- Holds a covered wire spool above a welding manipulator's boom.
- Datum: the boom's top face and the front end of a cable tray that lies on it. The tray is 130 mm wide and 34 mm high, runs rearward from there and can't carry anything.
- Boom: steel tube 120 mm wide, 5 mm wall. Ahead of the tray 180 mm of its top is free.
- Spool hub: level axis across the boom, 198 mm above the top face and 70 mm behind the tray's front end. It has an M12 stud, 25 mm long.
- The hub's seat faces the boom's left side, as seen looking forward along the boom, and lies 41 mm in from that side.
- Load: spool, wire, hub and cover, 17 kg, centred 60 mm in front of that seat.
- The spool is changed by hand, so expect some pulling.
- 40 a year.

The hub stands over the tray, where nothing can be fixed. So the arm has its foot just ahead of the tray and leans 125 mm rearward to the hub.

One plate with one bend makes both foot and upright: 8 mm S235, laser-cut and bent with a 10 mm inside radius. The spool's 17 kg, 60 mm in front, gives 10 N m. On the 90 x 8 mm section at the foot that is about 10 MPa. The rest of the thickness is there for stiffness when someone pulls a spool off.

The foot is 90 mm wide and 68 mm deep. Four M5 screws hold it to the boom, 56 mm apart along it, because the lean adds 21 N m that way. Their first row is 30 mm from the upright's face, so the heads clear the bend, which ends at 18 mm.

The 13.5 mm hub hole has 33 mm of plate above and behind it. The holes are drilled after bending, so that the hub's height doesn't depend on the bend.

The model, in CadQuery:

```python
"""Spool arm.

The origin lies on the boom's top face, 55 mm ahead of the tray's front end, in the plane of the hub's seat.
x runs rearward along the boom, y from the seat away from the spool, z up.
BOOM_Z, SPOOL_X, SPOOL_Z and SPOOL_ARM_X are places in the whole machine, where the tray's front end is at x = -1510.
"""

import cadquery as cq


def grid(xs, ys):
    return [(x, y) for x in xs for y in ys]


def both(half, about=0):
    return (about - half, about + half)


CLEAR = {3: 3.2, 4: 4.5, 5: 5.5, 6: 6.6, 8: 9, 10: 11, 12: 13.5, 16: 17.5, 20: 22}
BOOM_Z = 1372
BOOM_H = 220
BOOM_TOP = BOOM_Z + BOOM_H / 2
SPOOL_X = -1440
SPOOL_Z = 1680
SPOOL_ARM_T, SPOOL_ARM_BEND, SPOOL_ARM_X, SPOOL_ARM_W, SPOOL_ARM_FOOT, SPOOL_ARM_RISE = 8, 10, -1565, 90, 68, 50
SPOOL_ARM_HOLES = grid(both(28), (30, 56))


def bent_corner(foot, leg, t, radius, span):
    """Sheet bent square, with the outside of its corner along the x axis."""
    return (
        cq.Workplane("YZ")
        .workplane(offset=span[0])
        .polyline([(0, 0), (foot, 0), (foot, t), (t, t), (t, leg), (0, leg)])
        .close()
        .extrude(span[1] - span[0])
        .edges("|X and <Y and <Z")
        .fillet(radius + t)
        .edges(cq.selectors.NearestToPointSelector((sum(span) / 2, t, t)))
        .fillet(radius)
    )


SPOOL_ARM_HUB, SPOOL_ARM_END = (SPOOL_X - SPOOL_ARM_X, SPOOL_Z - BOOM_TOP), 40
SPOOL_ARM_OUTLINE = [(-SPOOL_ARM_W / 2, 0), (SPOOL_ARM_W / 2, 0), (SPOOL_ARM_W / 2, SPOOL_ARM_RISE), (SPOOL_ARM_HUB[0] + SPOOL_ARM_END, SPOOL_ARM_HUB[1] - 30),
                     (SPOOL_ARM_HUB[0] + SPOOL_ARM_END, SPOOL_ARM_HUB[1] + SPOOL_ARM_END), (SPOOL_ARM_HUB[0] - 30, SPOOL_ARM_HUB[1] + SPOOL_ARM_END), (-SPOOL_ARM_W / 2, SPOOL_ARM_RISE + 20)]


def make_spool_arm():
    arm = bent_corner(SPOOL_ARM_FOOT, SPOOL_ARM_HUB[1] + SPOOL_ARM_END, SPOOL_ARM_T, SPOOL_ARM_BEND, (-SPOOL_ARM_W, 2 * SPOOL_ARM_W))
    outline = cq.Workplane("XZ").polyline(SPOOL_ARM_OUTLINE).close().extrude(-SPOOL_ARM_FOOT)
    foot_holes = cq.Workplane("XY").pushPoints(SPOOL_ARM_HOLES).circle(CLEAR[5] / 2).extrude(2 * SPOOL_ARM_T, both=True)
    hub_hole = cq.Workplane("XZ").center(*SPOOL_ARM_HUB).circle(CLEAR[12] / 2).extrude(2 * SPOOL_ARM_T, both=True)
    return arm.intersect(outline).cut(foot_holes).cut(hub_hole)


result = make_spool_arm()
```
